Design the inner half of the drone's arm fold. Datum: the arm's axis, x = 0 at the joint face, x outward.

- Inboard: a tube, 41.275 mm outside, 0.9 mm wall, ends at x = -14; level M3 cross screws at x = -32.
- Outboard: a 40 mm nose butts at x = 0. It swings down 90° on a 6 mm pin, 27 mm below the axis.
- Its lug is 12 mm wide, with a 1.5 mm washer and a 1.3 mm bush flange each side. The bushes' 8 mm shanks slide in your part. The washers must not turn; each has a straight foot, 16 mm wide, 8.35 mm inboard of the pin. Folded, the lug's heel lies 8.5 mm inboard of the pin and needs a stop.
- A sleeve on the nose pushes inward with a conical bore, 45.7 mm at x = 10, 44.4 mm at x = 20. It must keep the arm up.

Lift: 113 N, 490 mm out. Cables pass through the middle. Rain. 720 a year.

Lift makes 113 N x 0.49 m = 55 N m. The end faces push and the pin pulls. The faces' centre lies at least 27 mm above the pin, so the pull is at most 2.1 kN. Two 5 mm cheeks share that at 26 MPa of bearing pressure, so 6061-T6 is enough.

Most surfaces are round about the arm's axis, so I turn the part first and mill the rest:
- A 39.3 mm spigot, 36 mm long, bonds into the tube and takes the cross screws. A 33 mm bore passes the cables.
- A lip, 20 mm long, reaches over the nose. Its outside tapers from 46 to 44.4 mm, so the sleeve wedges on it. Below the axis it is cut away, or the nose couldn't swing down.
- The cheeks stand 18 mm apart, 0.4 mm more than the stack between them, so the bushes can press the washers on the lug.
- The slot's floor lies 8.5 mm behind the pin. It stops the folded lug and keeps the washers from turning.

The cables bend over the bore's mouth at x = 0 whenever the arm folds. On a sharp edge they could chafe through to a short circuit, so the mouth has a 1 mm radius. The slot ends 18.5 mm below the axis, which clears the lug and the washers by 0.5 mm and leaves 2 mm of metal under the bore. Cut on into the bore, it would open a hole 18 mm wide and 8.5 mm long under the cables, with more sharp edges. A 4 mm cutter mills the slot from the outboard end; the 2 mm radii that it leaves in the upper corners clear the washers, even when the stack sits 0.2 mm off centre.

The model, in CadQuery:

```python
"""Fold root. The inner half of the fold. Thrust presses the outer half against its end face; the sleeve wedges over its tapered lip."""

import math
import cadquery as cq

BUSH_D = 8
SPIGOT_D, FOLD_BORE = 39.3, 33
FOLD_D, NOSE_D, LIP_LENGTH, LIP_TIP_D = 46, 40, 20, 44.4
HINGE_DROP = 27
LUG_R = 8
CHEEK_GAP = 18
CHEEK_T = 5
STOP_GAP = 0.5
ROOT_BODY, ROOT_END, ROOT_SCREW = 14, 50, 32
SLEEVE_FROM = 10
MOUTH_R = 1


def revolved(profile):
    """A closed profile of (diameter, place along the axis), turned about X."""
    points = [(s, d / 2) for d, s in profile]
    return cq.Workplane("XZ").polyline(points).close().revolve(360, (0, 0, 0), (1, 0, 0))


def slab(x0, x1, y0, y1, z0, z1):
    return cq.Workplane("XY", origin=(x0, y0, z0)).box(x1 - x0, y1 - y0, z1 - z0, centered=False)


def lug_section(diameter, width, bottom, blend):
    """The section of the lug beneath a hinge half, blended into its round body."""
    r, side = diameter / 2, width / 2
    # centre of the blend, and where it touches the body
    cy = side + blend
    cz = -math.sqrt((r + blend) ** 2 - cy**2)
    ty, tz = cy * r / (r + blend), cz * r / (r + blend)
    half = math.atan2(-cz, cy) / 2
    my, mz = cy - blend * math.cos(half), cz + blend * math.sin(half)
    return (
        cq.Workplane("YZ")
        .moveTo(-side, -bottom)
        .lineTo(side, -bottom)
        .lineTo(side, cz)
        .threePointArc((my, mz), (ty, tz))
        .threePointArc((0, 1 - r), (-ty, tz))
        .threePointArc((-my, mz), (-side, cz))
        .close()
    )


width = CHEEK_GAP + 2 * CHEEK_T
piece = revolved([(FOLD_BORE, -ROOT_END), (SPIGOT_D - 1.6, -ROOT_END), (SPIGOT_D, 0.8 - ROOT_END), (SPIGOT_D, -ROOT_BODY), (FOLD_D, -ROOT_BODY), (FOLD_D, SLEEVE_FROM - 2),
                  (LIP_TIP_D, LIP_LENGTH), (NOSE_D + 0.1, LIP_LENGTH), (NOSE_D + 0.1, 0), (FOLD_BORE, 0)])
piece = piece.cut(slab(0, LIP_LENGTH, -FOLD_D, FOLD_D, -FOLD_D, 4))
piece = piece.union(lug_section(FOLD_D, width, HINGE_DROP + LUG_R, 5).extrude(-ROOT_BODY))

hinge = cq.Workplane("XZ", origin=(0, 0, -HINGE_DROP))
piece = piece.union(hinge.circle(LUG_R).extrude(width / 2, both=True))
piece = piece.cut(slab(-LUG_R - STOP_GAP, LUG_R, -CHEEK_GAP / 2, CHEEK_GAP / 2, -FOLD_D, LUG_R + STOP_GAP - HINGE_DROP))  # its floor stops the folded arm; its roof keeps the bore whole under the cables
piece = piece.cut(hinge.circle(BUSH_D / 2).extrude(width, both=True))
piece = piece.cut(cq.Workplane("XZ", origin=(-ROOT_SCREW, 0, 0)).circle(3 / 2).extrude(FOLD_D, both=True))

reach = FOLD_BORE / 2 + 0.5
mouth = cq.selectors.BoxSelector((-0.1, -reach, -reach), (0.1, reach, reach), boundingbox=True)
piece = piece.edges(mouth).fillet(MOUTH_R)  # the cables bend over it when the arm folds

result = piece
```
